A gear is needed on the steering tube of a trolling motor, driven by a 22 N·m, 27 rpm gearmotor whose shaft stands 97.5 mm from the tube's axis; the motor's pinion will be cut to match. The tube needs at least 30 N·m and 90°/s, and sees 50 N·m at peak. Its seat is 59.9 mm in diameter and 16 mm long, with an 8 x 7 x 15 mm key, between a shoulder and a retaining ring. A 6 mm pin, 42 mm from the axis, must stand out of the gear's lower face to push a stop ring with up to 1.2 kN. The sealed, greased housing leaves 135 mm across, and its rear wall stands 63.5 mm from the tube's axis. Yearly need: 3,000.

Speed and torque bracket the ratio. At 1.6 the tube gets 35 N·m before losses and 101°/s, so both targets have margin. On 97.5 mm centres, module 2.5 with 48 teeth against 30 fits exactly, and the 125 mm tip circle clears the housing by 5 mm at each side and 1 mm at the rear.

At 50 N·m the tooth force is 50 / 0.06 = 833 N. Over a 16 mm face that bends the teeth with about 50 MPa, easy for C45 steel. The housing is sealed, so a blackened finish will do.

The blank is turned from hollow bar with a 60 mm bore, the keyway is broached and the teeth are hobbed, with 0.15 mm taken off their thickness for backlash. The pin's hole is reamed right through, in solid web between keyway and teeth. It lies on the keyway's radius, with 5.7 mm of steel between them.

CAD program (CadQuery, mm):

```python
"""Output gear."""

import math
import cadquery as cq

LEAD_IN = 0.5
STEER_MODULE = 2.5
GEAR_TEETH = 48
GEAR_FACE = 16
BUSH_D = 60
STOP_PIN_D = 6
STOP_DRIVE_R = 42


def polar(r, angle):
    return r * math.cos(math.radians(angle)), r * math.sin(math.radians(angle))


def teeth(module, count, backlash=0.15, phase=0.0):
    """The outline of a 20 degree involute spur gear, one tooth at the angle phase."""
    pitch_r, pressure = module * count / 2, math.radians(20)
    base_r, tip_r, root_r = pitch_r * math.cos(pressure), pitch_r + module, pitch_r - module * 1.25
    thick = module * math.pi / 2 - backlash

    def involute(a):
        return math.tan(a) - a

    def half(r):
        return math.degrees(thick / (2 * pitch_r) + involute(pressure) - involute(math.acos(base_r / r)))

    middle_r = (root_r + tip_r) / 2
    step = 360 / count
    wire = cq.Workplane("XY").moveTo(*polar(root_r, phase - half(root_r)))
    for k in range(count):
        a = phase + k * step
        wire = (
            wire.threePointArc(polar(middle_r, a - half(middle_r)), polar(tip_r, a - half(tip_r)))
            .threePointArc(polar(tip_r, a), polar(tip_r, a + half(tip_r)))
            .threePointArc(polar(middle_r, a + half(middle_r)), polar(root_r, a + half(root_r)))
            .threePointArc(polar(root_r, a + step / 2), polar(root_r, a + step - half(root_r)))
        )
    return wire.close()


STEER_BACKLASH = 0.15
GEAR_KEYWAY = (8, 33.3)

gear = (
    teeth(STEER_MODULE, GEAR_TEETH, STEER_BACKLASH, 180 / GEAR_TEETH)
    .extrude(GEAR_FACE)
    .faces(">Z")
    .workplane(origin=(0, 0, GEAR_FACE))
    .hole(BUSH_D)
)
gear = (
    gear.edges("%CIRCLE")
    .filter(lambda e: abs(e.radius() - BUSH_D / 2) < 1e-3)
    .chamfer(LEAD_IN)
)

keyway = cq.Workplane("XY").box(GEAR_KEYWAY[1], GEAR_KEYWAY[0], GEAR_FACE, centered=(False, True, False))
gear = (
    gear.cut(keyway)
    .faces(">Z")
    .workplane(origin=(STOP_DRIVE_R, 0, GEAR_FACE))
    .hole(STOP_PIN_D)
)

result = gear
```
